- This plate closes a quadcopter's four arm roots from above and carries the electronics bay behind them. 2,000 a year.
- Datum: centre of the four rotors, x across, y toward the tail.
- Arms, 3.5 mm thick, lie under it at 35 degrees to x. Each has M2 screws at (±12.75, ±12.75) and (±18.06, ±16.49), driven from below; nobody can hold a nut above. Each root runs on about 8 mm inward past its inner screw.
- At full thrust an arm pushes up with about 43 N at its outer screw.
- The four inner screws go on upward and carry the controller board.
- Standoffs on top: M2 at (±13, 22) and (±10.5, 62), screwed from below. Two more, 4 mm hexagons at (±13, -22), pass close by its front edge.
- Video transmitter: M2 on a 20 mm square centred at y = 42, also from below.
- A spare board on a 20 mm square at the centre should fit too.
- Carbon fibre can't be had.

Everything here lies in one plane, so I rout the plate from 2.4 mm phenolic laminate. It is about 92 mm long and 47 mm wide at the arms, where it widens to cover their roots.

The eight arm screws can't have loose nuts, so their holes are 3 mm, for knurled press nuts set in from above. A screw then pulls its nut's flange down on the plate. At 43 N the 4.4 mm flange presses with 43 / 8.1 mm² = 5 MPa, and the knurl only has to stop the nut turning.

The screw holes for the standoffs and the video transmitter are 2.2 mm clearance holes. Such holes wouldn't do for the spare board: the arm roots lie flat under all four and leave no room for a head or a nut. So its holes are drilled 1.6 mm and tapped M2 right through, which gives up to six turns of thread, for screws from above that end inside the plate. The threads come within 1.4 mm of the inner nut holes, which both standard patterns force. The board needs spacers no wider than 3 mm, to pass the press nuts' flanges.

Two diamond windows and a triangle lighten the tail along the middle. Measured straight across, at least 7 mm of plate stays on each side of them. Their corners have radii of 1.1 mm or more, which a 2 mm cutter can follow.

The part in FreeCAD (millimetres):

```python
"""Middle plate."""

import math
import FreeCAD as App
import Part
from FreeCAD import Vector

M2_CLEAR = 2.2
M2_CORE = 1.6  # tap drill
PLATE_T = 2.4
ROTOR_X, ROTOR_Y = 63.5, 48.5
STACK = 25.5  # standard controller pattern
SMALL_STACK = 20  # standard pattern of small boards and of the video transmitter
POST_X, POST_Y = 13, 22
TAIL_X, TAIL_Y = 10.5, 62
VTX_Y = 42
ARM_ANGLE = math.atan2(ROTOR_Y - STACK / 2, ROTOR_X - STACK / 2)
STACK_U = -math.hypot(ROTOR_X - STACK / 2, ROTOR_Y - STACK / 2)  # u runs outward along an arm, from its motor
CLAMP_U = STACK_U + 6.5
CLAMP_X, CLAMP_Y = ROTOR_X + CLAMP_U * math.cos(ARM_ANGLE), ROTOR_Y + CLAMP_U * math.sin(ARM_ANGLE)
MIDDLE_EDGE = [(11, -17.3, 3), (18.8, -22.7, 2.5), (24.1, -15.2, 2.5), (16.5, -7, 3), (16.5, 7, 3), (24.1, 15.2, 2.5), (20, 21.2, 2), (16.5, 21.2, 1.1),
               (16.5, 31, 1.5), (13.3, 33.5, 1.1), (16.5, 36, 1.5), (16.5, 42, 1.5), (13.3, 44.5, 1.1), (16.5, 47, 1.5), (16.5, 55, 2), (14.4, 58.5, 2),
               (14.4, 67.5, 1.5), (10, 70.4, 1.5), (4, 67.5, 2)]
MIDDLE_WINDOWS = [[(0, 15, 1.5), (7, 22, 1.5), (0, 29, 1.5), (-7, 22, 1.5)], [(0, 33, 1.5), (8, 42, 1.5), (0, 51, 1.5), (-8, 42, 1.5)],
                  [(-6, 55, 1.1), (6, 55, 1.1), (0, 61, 1.1)]]
MIDDLE_BORE = 9
PRESS_SHANK_D = 3


def outline(corners):
    """A flat shape through corners (x, y, radius)."""
    points = [Vector(x, y, 0) for x, y, r in corners]
    arcs = []
    for i, (x, y, r) in enumerate(corners):
        p = points[i]
        to_last = (points[i - 1] - p).normalize()
        to_next = (points[(i + 1) % len(points)] - p).normalize()
        half_angle = to_last.getAngle(to_next) / 2
        setback = r / math.tan(half_angle)
        middle = p + (to_last + to_next).normalize() * (r / math.sin(half_angle) - r)
        arcs.append((p + to_last * setback, middle, p + to_next * setback))
    edges = []
    for i, (start, middle, end) in enumerate(arcs):
        edges.append(Part.Arc(start, middle, end).toShape())
        edges.append(Part.LineSegment(end, arcs[(i + 1) % len(arcs)][0]).toShape())
    return Part.Face(Part.Wire(edges))


def mirrored(corners):
    return [(-x, y, r) for x, y, r in reversed(corners)]


def symmetric(half):
    return outline(half + mirrored(half))


def pair(x, y):
    return [(-x, y), (x, y)]


def square(x, y, centre=0):
    return pair(x, centre - y) + pair(x, centre + y)


def holes(diameter, places):
    return [Part.makeCylinder(diameter / 2, PLATE_T, Vector(x, y, 0)) for x, y in places]


plate = symmetric(MIDDLE_EDGE).extrude(Vector(0, 0, PLATE_T))
cuts = [outline(window).extrude(Vector(0, 0, PLATE_T)) for window in MIDDLE_WINDOWS]
cuts += holes(MIDDLE_BORE, [(0, 0)])
cuts += holes(M2_CORE, square(SMALL_STACK / 2, SMALL_STACK / 2))  # for a spare board; tapped M2 right through, since the arms lie below
cuts += holes(M2_CLEAR, square(SMALL_STACK / 2, SMALL_STACK / 2, VTX_Y) + pair(POST_X, POST_Y) + pair(TAIL_X, TAIL_Y))
cuts += holes(PRESS_SHANK_D, square(CLAMP_X, CLAMP_Y) + square(STACK / 2, STACK / 2))

result = plate.cut(cuts)
Part.show(result)
```
